Datum: x back from the board's front end, y from the midline between ports, z up from the board.

- Guides two SFF-8088 plugs into soldered receptacles, shields them and takes 50 N outward pull from each.
- Plugs: 17.8 × 6 mm room, centred at y ±9.45, z 0.8 to 6.8. Latch hooks at x −3.6, ±4.5 from each plug's centre. Keys: one in the roof, one on a side.
- Receptacles: x 20.5 to 31, 13.4 wide, 5.35 high; tails run back to x 32.4. Plug cards bottom at x 27.
- Board, 1.57 thick: 2.3 mm holes at x 9.5 and 24.3, y ±20.2; 2.0 mm holes at x 15.5, y ±16; front notch 44 × 1.7.
- End plate: inner face x −1.04; window 39.2 wide, z −0.4 to 7.9. A foam ring seals around it.
- Sheet cover, 0.25 thick, at z 7.6, from x 1 back: 1.4 mm holes at x 9.5 and 24.3, y ±19.9; slots 2.8 × 0.9, long in x, at x 16.9, y ±19.2.
- One tool slide; 50,000 a year.

The part needs keys, threads and thin walls in one piece, so it is die-cast zinc, plated with nickel.

One slide can form only the mouths. The bays behind them therefore open upward as far as x 18.5, over a 0.8 mm floor, and downward from there, round the receptacles. The rear roof keeps the plug's tip level. Ribs at x 26.5 stop the shell 0.5 mm before the card bottoms.

Screw bosses stand outside the bays, with at least 0.7 mm of zinc round each M2 thread. A round and a flat post enter the 2.0 mm holes. The flat one locates lengthwise only, so the spacing of the holes can vary.

A collar at x −0.1 backs the foam ring, and runs 1.5 mm down into the board's notch to back it below as well. Four studs pass the cover's holes and are headed over. A 0.8 mm gap under the rear wall clears the solder tails.

The model, in FreeCAD:

```python
"""Cage body."""

import math

import FreeCAD as App
import Part
from FreeCAD import Vector

JACK_X = 20.5
CARD_SLOT_DEPTH = 6.5
CAGE_W = 38.6
CAGE_H = 7.6
CAGE_NOSE = 6
CAGE_REAR = 33
NOSE_R = 0.4
DRAFT = 1
PORT_W, PORT_H, PORT_PITCH, FLOOR_T = 17.8, 6, 18.9, 0.8
PORT_YS, ROOF_Z = (-PORT_PITCH / 2, PORT_PITCH / 2), FLOOR_T + PORT_H
BORE_END, BORE_DRAFT, FLOOR_END, SHUT_OFF, RAMP_L = 2.6, 0.5, 18.5, 4, 1.6
STOP_X, STOP_L, STOP_OUT = JACK_X + CARD_SLOT_DEPTH - 0.5, 1.2, 1.5  # the plug's shell stops before its card can bottom
REAR_WALL, TAIL_GAP_W, TAIL_GAP_H = 1.1, 13.8, 0.8
COLLAR_FRONT, COLLAR_REAR, COLLAR_W, COLLAR_H, COLLAR_DROP = -0.1, 1, 41, 9, 1.5
LATCH_X, LATCH_Y, LATCH_L, LATCH_W = -3.6, 4.5, 1.8, 2.2
KEY_RIB_W, KEY_RIB_DROP, KEY_RIB_R, KEY_SLOT_W = 1.2, 0.9, 0.5, 1.5
SIDE_KEY_X, SIDE_KEY_Z, SIDE_KEY_OUT, SIDE_KEY_H = -5, 5.1, 0.7, 0.7
BOSS_XS, BOSS_Y, BOSS_D = (9.5, 24.3), 20.2, 3.7
BOSS_PLACES = [(x, side * BOSS_Y) for x in BOSS_XS for side in (-1, 1)]
M2 = 2
M2_CORE = 1.6
TAP_DEPTH = 4.2
DRILL_DEPTH = 5.2
POST_X = 15.5
POST_Y = 16
POST_D = 1.85
POST_FLAT = 1.1
POST_L = 2.6
POST_PLACES = [(POST_X, -POST_Y), (POST_X, POST_Y)]
STUD_Y, STUD_D, STUD_HEAD_D, STUD_HEAD_H = 19.9, 1.2, 1.9, 0.3
STUD_PLACES = [(x, side * STUD_Y) for x in BOSS_XS for side in (-1, 1)]
SWAGE_W, SWAGE_OUT, SWAGE_BITE = 36, 0.6, 0.4
RIB_X, RIB_L, RIB_OUT = 16.9, 4, 20.1
LUG_Y, LUG_L, LUG_W = 19.2, 2.6, 0.7
COVER_T = 0.25

PLANES = {"XY": App.Rotation(), "YZ": App.Rotation(Vector(1, 1, 1), 120)}


def lean(length, angle):
    """How far a face drafted by angle leans over a length."""
    return abs(length) * math.tan(math.radians(angle))


def rectangle(length, width, z):
    """A closed rectangular wire round the z axis at height z."""
    x, y = length / 2, width / 2
    return Part.makePolygon([Vector(-x, -y, z), Vector(x, -y, z), Vector(x, y, z), Vector(-x, y, z), Vector(-x, -y, z)])


def slot(length, width, z):
    """A closed wire at height z with round ends, length overall along x."""
    r, reach = width / 2, (length - width) / 2
    return Part.Wire(
        [
            Part.LineSegment(Vector(-reach, -r, z), Vector(reach, -r, z)).toShape(),
            Part.Arc(Vector(reach, -r, z), Vector(reach + r, 0, z), Vector(reach, r, z)).toShape(),
            Part.LineSegment(Vector(reach, r, z), Vector(-reach, r, z)).toShape(),
            Part.Arc(Vector(-reach, r, z), Vector(-reach - r, 0, z), Vector(-reach, -r, z)).toShape(),
        ]
    )


def box(origin, length, width, height):
    """A box that stands on origin, centred in x and y."""
    x, y, z = origin
    return Part.makeBox(length, width, height, Vector(x - length / 2, y - width / 2, z))


def cylinders(places, z, diameter, height):
    """Upright cylinders that stand at height z on the places (x, y)."""
    return [Part.makeCylinder(diameter / 2, height, Vector(x, y, z)) for x, y in places]


def prism(points, half_width):
    """The profile through points (x, z), extended by half_width to both sides."""
    corners = [Vector(x, -half_width, z) for x, z in points]
    return Part.Face(Part.makePolygon(corners + corners[:1])).extrude(Vector(0, 2 * half_width, 0))


def drafted(plane, origin, size, depth, angle):
    """A block that narrows by angle on all four sides, or widens if the angle is negative."""
    inset = lean(depth, angle)
    block = Part.makeLoft(
        [rectangle(size[0], size[1], 0), rectangle(size[0] - 2 * inset, size[1] - 2 * inset, depth)], True, True
    )
    block.Placement = App.Placement(Vector(*origin), PLANES[plane])
    return block


def rounded(corners, z):
    """A closed wire at height z through corners (x, y) or (x, y, radius), the first one sharp."""
    points = [Vector(corner[0], corner[1], z) for corner in corners]
    edges, start = [], points[0]
    for i in range(1, len(points)):
        corner, radius = points[i], sum(corners[i][2:])
        if radius == 0:
            edges.append(Part.LineSegment(start, corner).toShape())
            start = corner
            continue
        back = (points[i - 1] - corner).normalize()
        ahead = (points[(i + 1) % len(points)] - corner).normalize()
        half_angle = back.getAngle(ahead) / 2
        arc_start = corner + back * (radius / math.tan(half_angle))
        arc_mid = corner + (back + ahead).normalize() * (radius / math.sin(half_angle) - radius)
        arc_end = corner + ahead * (radius / math.tan(half_angle))
        edges.append(Part.LineSegment(start, arc_start).toShape())
        edges.append(Part.Arc(arc_start, arc_mid, arc_end).toShape())
        start = arc_end
    edges.append(Part.LineSegment(start, points[0]).toShape())
    return Part.Wire(edges)


def both_sides(corners):
    """The corners, and back along their mirror image in the x axis."""
    return corners + [(x, -y, *radius) for x, y, *radius in reversed(corners)]


def port_bore():
    """The room for one plug in the cage's nose, round its two keys."""
    depth = BORE_END + CAGE_NOSE + 1

    def rib_section(inset, z):
        half, drop, r = KEY_RIB_W / 2 - inset, KEY_RIB_DROP - inset, KEY_RIB_R - inset
        return rounded([(-half, drop), (-half, -drop, r), (half, -drop, r), (half, drop)], z)

    bore = drafted("YZ", (BORE_END, 0, FLOOR_T + PORT_H / 2), (PORT_W, PORT_H), -depth, -BORE_DRAFT)
    key_rib = Part.makeLoft([rib_section(0, 0), rib_section(lean(depth, BORE_DRAFT), -depth)], True, True)
    key_rib.Placement = App.Placement(Vector(BORE_END, 0, ROOF_Z), PLANES["YZ"])
    side_key = drafted(
        "YZ",
        (BORE_END, PORT_W / 2, SIDE_KEY_Z),
        (2 * SIDE_KEY_OUT, SIDE_KEY_H),
        SIDE_KEY_X - BORE_END,
        BORE_DRAFT,
    )
    return bore.cut(key_rib).cut(side_key)


# here a bay's floor ends and its roof begins
STEP_OVER = prism(
    [
        (FLOOR_END - lean(CAGE_H, SHUT_OFF), -CAGE_H),
        (2 * CAGE_REAR, -CAGE_H),
        (2 * CAGE_REAR, 2 * CAGE_H),
        (FLOOR_END + lean(2 * CAGE_H, SHUT_OFF), 2 * CAGE_H),
    ],
    PORT_W,
)


def front_bay():
    """The room for one plug behind the nose: it has a floor, and the cover closes it above."""
    bay = drafted("XY", (BORE_END + FLOOR_END / 2, 0, FLOOR_T), (FLOOR_END, PORT_W), CAGE_H, -DRAFT)
    return bay.cut(STEP_OVER)


def rear_bay():
    """The room round one receptacle, open below. Its roof holds the plug's tip down, and two ribs stop it"""
    length = CAGE_REAR - REAR_WALL
    bay = drafted("XY", (length / 2, 0, ROOF_Z), (length, PORT_W), -ROOF_Z, -DRAFT)
    for y in (-PORT_W / 2, PORT_W / 2):
        bay = bay.cut(drafted("XY", (STOP_X + STOP_L / 2, y, ROOF_Z), (STOP_L, 2 * STOP_OUT), -ROOF_Z, DRAFT))
    # lead-in under the roof
    ramp = prism([(FLOOR_END, ROOF_Z), (FLOOR_END + RAMP_L, ROOF_Z), (FLOOR_END, ROOF_Z + RAMP_L / 2)], PORT_W / 2)
    # the rear wall bridges the solder tails
    tail_gap = drafted(
        "XY", (CAGE_REAR - REAR_WALL / 2, 0, 0), (2 * REAR_WALL, TAIL_GAP_W), TAIL_GAP_H, SHUT_OFF
    )
    return bay.fuse(ramp).fuse(tail_gap).common(STEP_OVER)


def cage_side(half, lobe, inset):
    """Corners along one side of the cage, round two bosses and the rib between them, all set in by inset."""
    def bulge(x, length, out, r):
        rise, reach = out - half, (length - inset) / 2
        return [
            (x - reach - rise / 2, half - inset, 0.5 + inset),
            (x - reach + rise / 4, out - inset, r - inset),
            (x + reach - rise / 4, out - inset, r - inset),
            (x + reach + rise / 2, half - inset, 0.5 + inset),
        ]

    return [*bulge(BOSS_XS[0], BOSS_D, lobe, 1.6), *bulge(RIB_X, RIB_L, RIB_OUT, 0.5), *bulge(BOSS_XS[1], BOSS_D, lobe, 1.6)]


def cage_outline(z):
    """The outline of the drafted shell at height z."""
    half, inset = CAGE_W / 2, lean(z, DRAFT)
    side = cage_side(half, BOSS_Y + BOSS_D / 2, inset)
    return rounded(both_sides([(-CAGE_NOSE, half - inset), *side, (CAGE_REAR - inset, half - inset)]), z)


def chamfer_tip(post):
    """The post with its lower end chamfered."""
    tip = min(post.Faces, key=lambda face: face.CenterOfMass.z)
    return post.makeChamfer(0.3, tip.Edges)


tapped = True
staked = True

cover_top = CAGE_H + COVER_T
stud_h = COVER_T + STUD_HEAD_H * (1 if staked else (STUD_HEAD_D / STUD_D) ** 2)

# shell, screw bosses and ribs
cage = Part.makeLoft([cage_outline(0), cage_outline(CAGE_H)], True, True)

# collar: it backs the gasket all round
for height in (COLLAR_H, -COLLAR_DROP):
    cage = cage.fuse(
        drafted(
            "XY",
            ((COLLAR_FRONT + COLLAR_REAR) / 2, 0, 0),
            (COLLAR_REAR - COLLAR_FRONT, COLLAR_W),
            height,
            DRAFT,
        )
    )

# the nose's two long top edges
nose_edges = [
    edge
    for edge in cage.Edges
    if -CAGE_NOSE + 1 < edge.CenterOfMass.x < -1 and abs(edge.CenterOfMass.z - CAGE_H) < 0.1
]
cage = cage.makeFillet(NOSE_R, nose_edges)

for room in (port_bore(), front_bay(), rear_bay()):
    for y in PORT_YS:
        cage = cage.cut(room.translated(Vector(0, y, 0)))

# latch windows and key slots
latch_windows = []
for y in PORT_YS:
    for side in (-1, 1):
        window = box((LATCH_X, y + side * LATCH_Y, ROOF_Z), LATCH_L, LATCH_W, CAGE_H - ROOF_Z)
        upright = [edge for edge in window.Edges if abs(edge.Vertexes[0].Z - edge.Vertexes[1].Z) > 0.1]
        latch_windows.append(window.makeFillet(0.3, upright))
key_slots = [
    box(
        (-CAGE_NOSE / 2 - 1, y + side * (KEY_RIB_W + KEY_SLOT_W) / 2, ROOF_Z),
        CAGE_NOSE,
        KEY_SLOT_W,
        CAGE_H - ROOF_Z,
    )
    for y in PORT_YS
    for side in (-1, 1)
]
cage = cage.cut(latch_windows).cut(key_slots)

# a round and a flat post set the ports to the receptacles
post_inset = 2 * lean(POST_L, DRAFT)
round_post = chamfer_tip(
    Part.makeCone(POST_D / 2, (POST_D - post_inset) / 2, POST_L, Vector(*POST_PLACES[0], 0), Vector(0, 0, -1))
)
flat_post = chamfer_tip(
    Part.makeLoft(
        [slot(POST_D, POST_FLAT, 0), slot(POST_D - post_inset, POST_FLAT - post_inset, -POST_L)], True, True
    )
).translated(Vector(*POST_PLACES[1], 0))
cage = cage.fuse(round_post).fuse(flat_post)

# lugs that locate the cover
lug = Part.Face(slot(LUG_L, LUG_W, CAGE_H)).extrude(Vector(0, 0, COVER_T))
lugs = [lug.translated(Vector(RIB_X, y, 0)) for y in (-LUG_Y, LUG_Y)]
studs = cylinders(STUD_PLACES, CAGE_H, STUD_D, stud_h)
cage = cage.fuse(lugs).fuse(studs)

if staked:  # the studs' heads, and the collar's rear edge, swaged down on the cover's front to close that seam
    heads = cylinders(STUD_PLACES, cover_top, STUD_HEAD_D, STUD_HEAD_H)
    seam = (COLLAR_REAR, 0, cover_top)
    bite = box(seam, 2 * SWAGE_BITE, SWAGE_W, COLLAR_H)
    swage = box(seam, 2 * SWAGE_OUT, SWAGE_W, STUD_HEAD_H)
    cage = cage.fuse(heads).cut(bite).fuse(swage)

if tapped:
    for diameter, depth in ((M2, TAP_DEPTH), (M2_CORE, DRILL_DEPTH)):
        cage = cage.cut(cylinders(BOSS_PLACES, 0, diameter, depth))

result = cage.removeSplitter()
Part.show(result)
```
